A 13 mm wire rope winds onto a hoist drum of 266 mm outside diameter, in a left-handed round groove of 7 mm radius and 14 mm lead, with the rope's centre on a 270 mm circle; five of these segments behind the drum must follow the empty groove as it turns at 19 rpm, and keep the turns just laid from springing out. Counting along the drum from the turn being laid, with the empty groove on the negative side, a 0.8 mm spring strap holds each segment at a radius of 148.2 mm through 5.5 mm holes at -26 mm, 12 degrees either side of the segment's middle. Segments are pitched at 59 degrees, enter through a window 175 mm high, run greased inside a 313 mm casing bore and pass on 30 N along the drum; 10,000 are needed a year.

The segment has to be a nut on one side and a lid on the other. I cast it in ductile iron, which stands knocks in a thin section, and turn it. From -33 to -9 mm it carries a round thread of 6.7 mm radius, 0.3 mm less than the groove. The crests reach 3.2 mm below the drum's rim and stay 1.3 mm off the groove's floor. From there to +22 mm a plain band 5.7 mm thick runs 1 mm above the rope and covers two turns. An arc of 58 degrees leaves a 1 degree gap to the next segment, and its 144 mm chord passes the window. The two M5 holes for the strap are 11.5 mm deep and sit over the thread, where the metal is thickest; they end 2.7 mm short of the thread's root.

CAD program (CadQuery, mm):

```python
"""Guide rear."""

import cadquery as cq

ROPE_D, ROPE_R, LEAD = 13, 135, 14  # the groove is left-handed
GROOVE_R = 7
GROOVE_CENTRE = ROPE_R - ROPE_D / 2 + GROOVE_R
GUIDE_R = 149
GUIDE_SLOT_W = 16
GUIDE_CREST, GUIDE_ROOT, GUIDE_TOOTH_R = 129.8, 134, GROOVE_R - 0.3  # its round thread lies in the drum's groove
GUIDE_BAND_R, GUIDE_STEP = ROPE_R + ROPE_D / 2 + 1, -GUIDE_SLOT_W / 2 - 1  # the thread ends short of its next tooth
GUIDE_TAP_DEPTH = 11.5
SEGMENT_ARC = (-29, 29)
SEGMENT_ENDS = (-33, 22)
SEGMENT_SCREW_AT, SEGMENT_SCREW_ANGLES = -26, (-12, 12)
STRAP_T = 0.8
STRAP_R = GUIDE_R - STRAP_T


def guide_section(start, end):
    """A segment before its thread is cut. The strap lies on its back."""
    return cq.Workplane("XZ").polyline([
        (GUIDE_CREST, start), (STRAP_R, start), (STRAP_R, end), (GUIDE_BAND_R + 1.5, end), (GUIDE_BAND_R, end - 1.5),
        (GUIDE_BAND_R, GUIDE_STEP), (GUIDE_CREST, GUIDE_STEP),
    ]).close()


def guide_segment(arc, section):
    """A thread that runs in the empty groove, and a band that keeps the first turns down."""
    segment = section.revolve(arc[1] - arc[0], (0, 0, 0), (0, 1, 0)).rotate((0, 0, 0), (0, 0, 1), arc[0])

    depth = GUIDE_ROOT - GUIDE_CREST + 0.5
    between_teeth = (
        cq.Sketch()
        .push([(GUIDE_ROOT - depth / 2, 0)])
        .rect(depth, LEAD)
        .push([(GROOVE_CENTRE, side * LEAD / 2) for side in (-1, 1)])
        .circle(GUIDE_TOOTH_R, mode="s")
    )
    # each turn begins and ends opposite the segment
    turn = (
        cq.Workplane("XZ")
        .placeSketch(between_teeth)
        .sweep(cq.Wire.makeHelix(LEAD, LEAD, ROPE_R, lefthand=True), isFrenet=True, clean=False)
        .rotate((0, 0, 0), (0, 0, 1), 180)
    )
    for i in (3, 2, 1):
        segment = segment.cut(turn.translate((0, 0, -i * LEAD)))
    return segment


result = guide_segment(SEGMENT_ARC, guide_section(*SEGMENT_ENDS))

tap = (
    cq.Workplane("YZ", origin=(STRAP_R - GUIDE_TAP_DEPTH, 0, SEGMENT_SCREW_AT))
    .circle(5 / 2)
    .extrude(GUIDE_TAP_DEPTH + 1)
)
for angle in SEGMENT_SCREW_ANGLES:
    result = result.cut(tap.rotate((0, 0, 0), (0, 0, 1), angle))
```
